On a plasma table's gantry, two short legs join a 10 mm guide plate to the 60 mm square tube that carries the beam's fixed end. The plate's top and the tube's underside are 141.2 mm apart. The legs stand 160 mm apart along the direction of travel, centre to centre, and a motor on a mount 108 mm long has to fit between them. In the worst crash each leg takes 600 N up or down and 120 N along the travel. Both neighbours are steel. The build rate calls for 80 a year.

I want a leg that is as wide as the tube above it and slim along the travel. A 60 x 40 x 3 mild steel tube does both. Its 60 mm side lies across the travel and matches the tube, so the side walls meet wall to wall. Its 40 mm side leaves 120 mm between the two legs, 6 mm clear at each end of the motor mount.

The loads are light for it: 600 N on 541 mm² is about 1 N/mm², and the bending from 120 N adds about as much again. The 3 mm wall is there for an easy weld to a 10 mm plate.

It is sawn to 141.2 mm, since this length sets the beam's height. A 4 mm hole in one 60 mm face vents the tube, which the welds close at both ends.

The model, in CadQuery:

```python
"""Far truck leg."""

import cadquery as cq

GUIDE_TOP = 30  # profile rail 20
PILLOW_H = 49.2
MEMBER_TOP = 677
SEAT_T = 8
SEAT_TOP = MEMBER_TOP + SEAT_T
VENT = 4
TRUCK_T = 10
TRUCK_Z = SEAT_TOP + GUIDE_TOP
TRUCK_TOP = TRUCK_Z + TRUCK_T
TRUCK_TUBE_W = 60
LEG_W = 60
LEG_H = 40
LEG_WALL = 3
NEAR_LEG_LENGTH = 130
NEAR_TOP = TRUCK_TOP + NEAR_LEG_LENGTH + TRUCK_TUBE_W
BEAM_FOOT_T = 8
BEAM_H = 60
BEAM_Z = NEAR_TOP + PILLOW_H
BEAM_BOTTOM = BEAM_Z - BEAM_H / 2
FAR_TOP = BEAM_BOTTOM - BEAM_FOOT_T
FAR_LEG_LENGTH = FAR_TOP - TRUCK_TUBE_W - TRUCK_TOP

bore = (
    cq.Workplane("XY")
    .box(LEG_W - 2 * LEG_WALL, LEG_H - 2 * LEG_WALL, FAR_LEG_LENGTH)
    .edges("|Z")
    .fillet(LEG_WALL)
)

# vent hole through the +Y wall only
vent = (
    cq.Workplane("XZ", origin=(0, LEG_H / 2, 0))
    .circle(VENT / 2)
    .extrude(LEG_WALL + 0.5)
)

result = (
    cq.Workplane("XY")
    .box(LEG_W, LEG_H, FAR_LEG_LENGTH)
    .edges("|Z")
    .fillet(2 * LEG_WALL)
    .cut(bore)
    .cut(vent)
)
```
